Design the shaft for a sanding drum that runs at 1,700 rpm and takes 6.2 N m, with up to 250 N sideways at its middle. Measure from the drum's middle, with the driven end positive.

- **Drum:** aluminium, 260 mm long. Its hub is 44 mm outside and can be bored to suit from both ends. Drum and shaft must stay together for life, and the drum's place along the shaft must be certain.
- **Bearings:** 6205 (25 x 52 x 15), centred at -181.3 and +181.3.
- **Coupling:** bore 19 mm, 21 mm long, from +192, with a 6 x 6 x 18 key.
- **Tension arm:** a plate 1.9 mm thick that swivels on the shaft 0.2 mm off the drum's driven end. It must be held there, and its bore will be made to suit.

We build 1,500 a year.

Strength is no problem here: 250 N over the 363 mm between bearings gives 23 N m, or 9 MPa in a 30 mm shaft. The bearings' shoulders set the size, since a 25 mm bore needs about 30 mm to rest against.

Between the bearings the shaft is 30 mm in diameter up to +80, and 32 mm from there to the driven end's bearing. It is pressed in from the driven end, and the step at +80 meets a matching step in the hub. That step is too slight to stop the press: its 0.6 mm chamfer leaves a flat of 0.4 mm at most, or 38 mm², which dents hard aluminium (276 MPa) at about 10 kN, while two 50 mm seats bored 0.05 mm under take about 30 kN to press. So the press must run to a fixed stop that leaves 43.8 mm of the 32 mm part standing out of the drum, and this fixes the drum's place. The 30 mm part passes freely through the larger bore before either seat grips.

The arm swivels on the 32 mm part. A groove from 132.3 to 133.9 takes a standard retaining ring, 0.2 mm clear of the arm.

Bearing seats are 25.01 mm, for a light press. The 19 mm end has a keyway 3.5 mm deep.

C45 steel suits the keyway and the press fits. The shaft is turned on a centre, and the keyway is milled.

The part in FreeCAD (millimetres):

```python
"""Drum shaft."""

import FreeCAD as App
import Part
from FreeCAD import Vector

DRAWN = 1.52
SHEET = 1.9
DRUM_L = 260
SEAT_X = 179.5
BEARING_BORE = 25
BEARING_W = 15
PINCH = 0.3  # the bearing's middle stands so far beyond the sheet (DRAWN) that holds it on the housing's wall (SEAT_X)
BEARING_X = SEAT_X + DRAWN + PINCH
SHAFT_D = 32
NOSE_D = 30
SEAT_L = 50
STUB_D = 19
STUB_X = 192
ARM_Z = DRUM_L / 2 + 0.2
DRUM_JAWS = (54, STUB_D, 21, 14)


def stepped(start, *steps):
    """A shaft's profile (r, z) from steps (diameter, z of its end), with the outer corners chamfered."""
    points, ds = [(0, start)], [0, *(d for d, _ in steps), 0]
    for before, (d, end), after in zip(ds, steps, ds[2:]):
        first, last = (0.6 * (d - other > 1.5) for other in (before, after))
        points += [(d / 2 - first, start), (d / 2, start + first), (d / 2, end - last), (d / 2 - last, end)]
        start = end
    return list(dict.fromkeys([*points, (0, start)]))


def keyway(width, floor, start, end):
    r = width / 2
    a = Vector(floor, -r, start + r)
    b = Vector(floor, r, start + r)
    c = Vector(floor, r, end - r)
    d = Vector(floor, -r, end - r)
    outline = Part.Wire([
        Part.Arc(a, Vector(floor, 0, start), b).toShape(),
        Part.LineSegment(b, c).toShape(),
        Part.Arc(c, Vector(floor, 0, end), d).toShape(),
        Part.LineSegment(d, a).toShape(),
    ])
    return Part.Face(outline).extrude(Vector(width, 0, 0))


SHOULDER = BEARING_X - BEARING_W / 2
DRUM_SHAFT = stepped(-SHOULDER - 16, (BEARING_BORE + 0.01, -SHOULDER), (NOSE_D, DRUM_L / 2 - SEAT_L), (SHAFT_D, SHOULDER), (BEARING_BORE + 0.01, STUB_X), (STUB_D, STUB_X + DRUM_JAWS[2]))
DRUM_KEYWAY = (6, STUB_D / 2 - 3.5, STUB_X + 1.5, STUB_X + 19.5)  # width, floor, start, end
ARM_GROOVE = (30.3, ARM_Z + SHEET + 0.2, ARM_Z + SHEET + 1.8)  # for a retaining ring DIN 471


def make_ring(bore, outside, z0, z1):
    base = Vector(0, 0, z0)
    return Part.makeCylinder(outside / 2, z1 - z0, base).cut(Part.makeCylinder(bore / 2, z1 - z0, base))


profile = Part.makePolygon([Vector(r, 0, z) for r, z in [*DRUM_SHAFT, DRUM_SHAFT[0]]])
shaft = (
    Part.Face(profile)
    .revolve(Vector(0, 0, 0), Vector(0, 0, 1), 360)
    .cut(make_ring(ARM_GROOVE[0], SHAFT_D + 2, *ARM_GROOVE[1:]))
    .cut(keyway(*DRUM_KEYWAY))
)

result = shaft
Part.show(result)
```
